- Carries breaker, contactor and fuse block just inside the rear service door of a cleaning robot.
- It can only be fixed to the steel shelf above, whose underside is the datum for depth. Two M5 screws come down through the shelf, 65 and 140 mm left of the centreline and 38 mm behind the panel's front face. The shelf is open above the panel's front 29 mm, as far as 143 left.
- Units, centred 102.5 left, tapped M4 in their backs, 10 in from each side at mid-height: breaker 74 x 48, 36 down; contactor 55 x 48, 94 down; fuse block 110 x 56, 156 down. The deepest is 40.
- A water tank stands 7 mm in front; a frame post begins 165 left; a hose passes up to 20 left.
- A tank above may drip.
- Pushing a fuse in takes about 30 N.
- Yearly need: 200.

Fixing from above and drips from above lead to the same shape: an upright plate with its top flange bent back over the units. The flange reaches 53 mm from the front face, past the deepest unit by about 10 mm, so it is both the mounting and a roof.

It hangs from one edge, so stiffness sets the thickness. With 30 N at the fuse block, 3.04 mm aluminium bends about 3.1 mm: 1.9 in the upright, and 1.2 from the flange, which is free as far as the edge of the shelf's opening. The screw heads stand 4.8 mm from the tank. A 2.28 mm sheet would bend over 7 mm and drive them against it.

The panel is 115 mm wide, just over the fuse block, and ends 5 mm short of the post. Two clinch nuts in the flange let one person fit it with screws from above. 5052 takes the bend and needs no paint in the damp.

CAD program (FreeCAD, mm):

```python
"""Power panel. Hangs under the shelf; its flange is a roof over the breaker and the fuses.
Drawn in the robot's place: X is to the left of the centreline, Y to the rear, Z up from the floor.
The shelf's underside is at Z = 497.72, the panel's front face at Y = 202."""

import math

import FreeCAD as App
import Part
from FreeCAD import Vector

X, Y, Z = Vector(1, 0, 0), Vector(0, 1, 0), Vector(0, 0, 1)


def rod(d, start, way, length):
    return Part.makeCylinder(d / 2, length, Vector(*start), way)


STEEL_SHEET = 3.04
STEEL_THIN = 2.28


def bores(d, starts, way, length):
    return [rod(d, start, way, length) for start in starts]


SHELF_Z = 500
SHELF_Y = (-275, 255)
CLINCH_HOLES = {4: 5.4, 5: 6.4}               # holes for self-clinching nuts M4 and M5
POWER_X, POWER_Y, POWER_LOW, POWER_SCREWS = (45, 160), 202, 308, [(65, 240), (140, 240)]
POWER_UNITS = {name: (size, [(sum(POWER_X) / 2, z)]) for name, size, z in (("Breaker", (74, 48, 38), 462), ("Contactor", (55, 48, 40), 404), ("Fuse block", (110, 56, 38), 342))}


def unit_screws(units, y):
    return [(x + way * (size[0] / 2 - 10), y, z) for size, places in units.values() for x, z in places for way in (-1, 1)]


t, top = STEEL_SHEET, SHELF_Z - STEEL_THIN

# The section of the bent sheet; the bend has an inside radius of 1.1 t
inside, outside = 1.1 * t, 2.1 * t
x = POWER_X[0]
bend = Vector(x, POWER_Y + outside, top - outside)
middle = Vector(0, -math.sqrt(0.5), math.sqrt(0.5))

front_low = Vector(x, POWER_Y, POWER_LOW)
back_low = Vector(x, POWER_Y + t, POWER_LOW)
rear_top = Vector(x, SHELF_Y[1], top)
rear_under = Vector(x, SHELF_Y[1], top - t)

section = Part.Wire([
    Part.LineSegment(front_low, bend - Y * outside).toShape(),
    Part.Arc(bend - Y * outside, bend + middle * outside, bend + Z * outside).toShape(),
    Part.LineSegment(bend + Z * outside, rear_top).toShape(),
    Part.LineSegment(rear_top, rear_under).toShape(),
    Part.LineSegment(rear_under, bend + Z * inside).toShape(),
    Part.Arc(bend + Z * inside, bend + middle * inside, bend - Y * inside).toShape(),
    Part.LineSegment(bend - Y * inside, back_low).toShape(),
    Part.LineSegment(back_low, front_low).toShape(),
])
part = Part.Face(section).extrude(X * (POWER_X[1] - POWER_X[0]))

for bore in bores(4.5, unit_screws(POWER_UNITS, POWER_Y), Y, t) + bores(CLINCH_HOLES[5], [(*p, top) for p in POWER_SCREWS], Z * -1, t):
    part = part.cut(bore)

result = part
Part.show(result)
```
